- Driven wheel of the third reduction in a servo's gear train. It turns at a quarter of its driver's speed.
- Driver: hardened steel pinion, 12 teeth, module 0.3, shift +0.2, thinned by 0.04 mm for backlash, 9 mm away.
- It is carried by a hardened pinion whose end is a toothed spigot, 4.75 mm across and 1.8 mm long, with 13 tooth stubs. The spigot's shoulder is the datum, z = 0, and the wheel sits above it.
- A fixed bearing hangs over part of the wheel at z = 2.3.
- A shaft 7 mm across stands 11.1 mm from the axis.
- Torque 0.55 N·m at stall, for seconds, and a third of that lasting. About 200 rpm, greased.
- 50,000 a year.

A quarter of the speed of a 12-tooth pinion means 48 teeth. At 9 mm centres the shifts must cancel, so the wheel takes −0.2. That makes it 14.88 mm across and leaves 0.16 mm to the neighbouring shaft.

The tooth load at stall is 0.55 N·m / 7.2 mm = 76 N. I make the wheel 1.9 mm thick, which leaves 0.4 mm under the bearing. The teeth keep their full thickness, since the pinion already gives the backlash. Brass runs well on hardened steel and cuts fast; its fillets may yield locally at stall, which lasts only seconds.

The blank is a plain disc, turned from bar, and the hob runs straight through it. The bore is reamed to 4.7 mm, 0.05 mm under the spigot, so the hard tooth stubs bite into the brass and carry the torque without a key.

CAD program (FreeCAD, mm):

```python
"""Gear 3 wheel."""

import math
import FreeCAD as App
import Part
from FreeCAD import Vector

PRESSURE_ANGLE = 20
WHEEL_3 = (0.3, 48, -0.2, 0)


def tip_r(gear):
    return gear[0] * (gear[1] / 2 + 1 + gear[2])


def root_r(gear):
    return tip_r(gear) - 2.25 * gear[0]


BREAK = 0.1  # edge break at the bore's lower mouth
WHEEL_3_T = 1.9
WHEEL_3_BORE = 4.7
WHEEL_3_CHAMFER = 0.25


def turned(points):
    """A solid of revolution about Z through (radius, z) points."""
    corners = [Vector(r, 0, z) for r, z in points]
    face = Part.Face(Part.makePolygon(corners + corners[:1]))
    return face.revolve(Vector(0, 0, 0), Vector(0, 0, 1), 360)


def polar(r, angle):
    return Vector(r * math.cos(angle), r * math.sin(angle), 0)


def spline(points):
    curve = Part.BSplineCurve()
    curve.interpolate(points)
    return curve.toShape()


def tooth_face(gear):
    """The face of a set of involute teeth, of which one points along +X."""
    module, teeth, shift, thinning = gear
    alpha, pitch_r, step = math.radians(PRESSURE_ANGLE), module * teeth / 2, 2 * math.pi / teeth
    base_r, root, rim = pitch_r * math.cos(alpha), root_r(gear), tip_r(gear) + 0.01
    at_pitch = (module * (math.pi / 2 + 2 * shift * math.tan(alpha)) - thinning) / (2 * pitch_r)
    foot = root + 0.2 * module
    flank = []
    for r in (foot + (rim - foot) * k / 4 for k in range(5)):
        roll = math.acos(min(base_r / r, 1))
        flank.append((r, at_pitch + math.tan(alpha) - alpha - math.tan(roll) + roll))
    edges = []
    for k in range(teeth):
        rising, falling = ([polar(r, k * step + side * half) for r, half in flank] for side in (-1, 1))
        edges += [
            spline(rising),
            Part.LineSegment(rising[-1], falling[-1]).toShape(),
            spline(falling[::-1]),
            Part.Arc(falling[0], polar(root, (k + 0.5) * step), polar(foot, (k + 1) * step - flank[0][1])).toShape(),
        ]
    return Part.Face(Part.Wire(edges))


def bore_profile(d, height, top=BREAK, bottom=BREAK):
    """A through bore with chamfered mouths, from its top down."""
    r = d / 2
    return [(r + top, height), (r, height - top), (r, bottom), (r + bottom, 0)]


def wheel_3_profile():
    r, t = tip_r(WHEEL_3), WHEEL_3_T
    return [(r, 0), (r, t), *bore_profile(WHEEL_3_BORE, t, top=WHEEL_3_CHAMFER)]


blank = turned(wheel_3_profile())

# the teeth run 1 mm past both ends of the blank
teeth = tooth_face(WHEEL_3).translated(Vector(0, 0, -1)).extrude(Vector(0, 0, WHEEL_3_T + 2))

result = blank.common(teeth).removeSplitter()
Part.show(result)
```
